Two uprights carry the top half of a guide robot: head, touchscreen, electronics and body panels. Heights are from the deck on which they stand.

- Deck below and plate above, 746 mm apart, each 6 mm thick with two 9 mm holes, 30 mm apart fore and aft.
- M6 fixings on the outer side: 15 mm ahead of the middle at 432 and 572, and 15 mm behind it at 372.
- M6 fixings in the middle of the rear face at 148, 194, 607 and 700, and of the front face at 25.
- A 6 mm dowel sticks out of the outer side at 457, on the middle, and sets the screen's height.
- Technicians will add and shift units later.
- Load: 100 N sideways or forward, 992 mm up, shared by both.
- Room: 45 mm across, 70 mm fore and aft.
- 40 a year.

Eight M6 fixings on three faces, and more to come, speak for a slotted profile: nuts go anywhere along it, and nothing needs drilling for them. I take 30 x 60 mm stock in 6063 with 8 mm slots, two in each wide face and one in each narrow face. The wide face's slots lie 15 mm either side of the middle, where the fixings are. It is sawn to 746 mm.

Each mast takes half of 100 N x 992 mm, about 50 N m. With the 60 mm side fore and aft, the section modulus is about 9 cm³, so the stress stays near 5.5 MPa. Sideways it is about 10.

The profile's two round channels, 30 mm apart, are tapped M8, 18 mm deep at both ends, to meet the plates' holes. Only the dowel needs its own hole, reamed to 5.98 mm for a press fit, between the slots.

The model, in FreeCAD:

```python
"""Mast."""

import FreeCAD as App
import Part
from FreeCAD import Vector

DOWEL_PRESS = 5.98
MID_Z, NECK_PLATE_Z = (282, 288), (1034, 1040)  # underside, top
MAST_W, MAST_THREAD = 30, 18  # 30 x 60 profile, slot 8
MAST_SLOT = [(4.1, 0), (4.1, 2.2), (8, 2.2), (8, 4.5), (4, 9)]
CRADLE_PIN_Z = 745
UP = Vector(0, 0, 1)


def both_x(points):
    return [*points, *((-p[0], *p[1:]) for p in points[::-1])]


def rounded_bar(length, width, radius, height):
    bar = Part.makeBox(length, width, height, Vector(-length / 2, -width / 2, 0))
    return bar.makeFillet(radius, [e for e in bar.Edges if e.BoundBox.ZLength > height / 2])


MAST_L = NECK_PLATE_Z[0] - MID_Z[1]

half = MAST_W / 2
corners = [Vector(x, y, 0) for x, y in both_x(MAST_SLOT)]
slot = Part.Face(Part.makePolygon(corners + corners[:1])).extrude(UP * MAST_L)

hollows = []
for x, y, turn in ((half, -half, 0), (-half, -half, 0), (half, half, 180), (-half, half, 180), (MAST_W, 0, 90), (-MAST_W, 0, 270)):
    hollows.append(slot.transformed(App.Placement(Vector(x, y, 0), App.Rotation(UP, turn)).toMatrix()))
hollows.append(rounded_bar(9, MAST_W - 6, 2, MAST_L))
for x in (half, -half):
    hollows.append(Part.makeCylinder(3.4, MAST_L, Vector(x, 0, 0)))
mast = rounded_bar(2 * MAST_W, MAST_W, 2, MAST_L).cut(hollows)

holes = [Part.makeCylinder(8 / 2, MAST_THREAD, Vector(x, 0, z)) for x in (half, -half) for z in (0, MAST_L - MAST_THREAD)]
holes.append(Part.makeCylinder(DOWEL_PRESS / 2, MAST_W, Vector(0, -half, CRADLE_PIN_Z - MID_Z[1]), Vector(0, 1, 0)))
mast = mast.cut(holes).removeSplitter()

result = mast
Part.show(result)
```
